The level member of a rotating spray arm runs out from a hub block, whose face lies 35 mm from the swing axis, to a flange at 972 mm; it is welded to both. Beyond the flange hang 30 kg, centred 1,150 mm from the axis, and the drive can add 190 N m sideways. A 40 mm spring on a threaded stem reaches 68 mm into the member's outer end, on its centre line. Two 3 mm sensor leads enter from above 85 mm from the axis and leave below at 800. The hub is 66 mm wide, everything is sprayed with detergent, and 200 are made a year.

The spring fixes the inside before strength does. A 50 × 50 × 3 box is 44 mm clear, which leaves 2 mm round a 40 mm spring, and its 50 mm width leaves 8 mm on each side of the hub for welding.

The weakest section is at the upper lead hole, 85 mm from the axis. There 30 × 9.81 × 1.065 = 313 N m acts on about 6.1 cm³: 51 MPa, with some 25 MPa more when the drive pushes at its peak. That is well below the yield of 304.

The upper hole is 16 mm, kept small because the moment is high there. The lower one is 25 mm, far out where the load has less lever, and it stays clear of the stem's tip. Both are sized for grommets.

Stock box is sawn to 937 mm, drilled, welded and passivated.

The model, in CadQuery:

```python
"""Beam. z runs out along it from the hub's face, which lies 35 mm from the swing axis; y is up."""

import cadquery as cq

BEAM_SIDE = 50
BEAM_WALL = 3
ARM_HUB = (70, 66, 112)
FLANGE_T = 11
BEAM_LEAD_X = (85, 800)
KNUCKLE_X = 1040
RING_T = 6.5
RING_GAP = 4
BLOCK_Z = 2 * RING_T + RING_GAP
BLOCK_T = 40
BEAM_END = KNUCKLE_X - BLOCK_Z - BLOCK_T - FLANGE_T


def box_section(w, h, wall):
    return (
        cq.Sketch()
        .rect(w, h)
        .vertices()
        .fillet(2 * wall)
        .reset()
        .face(cq.Sketch().rect(w - 2 * wall, h - 2 * wall).vertices().fillet(wall), mode="s")
    )


BEAM_START = ARM_HUB[0] / 2

top_hole = (
    cq.Workplane("XZ", origin=(0, BEAM_SIDE / 2, BEAM_LEAD_X[0] - BEAM_START))
    .circle(16 / 2)
    .extrude(BEAM_WALL + 1)
)
bottom_hole = (
    cq.Workplane("XZ", origin=(0, -BEAM_SIDE / 2, BEAM_LEAD_X[1] - BEAM_START))
    .circle(25 / 2)
    .extrude(-(BEAM_WALL + 1))
)

beam = (
    cq.Workplane("XY")
    .placeSketch(box_section(BEAM_SIDE, BEAM_SIDE, BEAM_WALL))
    .extrude(BEAM_END - BEAM_START)
    .cut(top_hole)
    .cut(bottom_hole)
)

result = beam
```
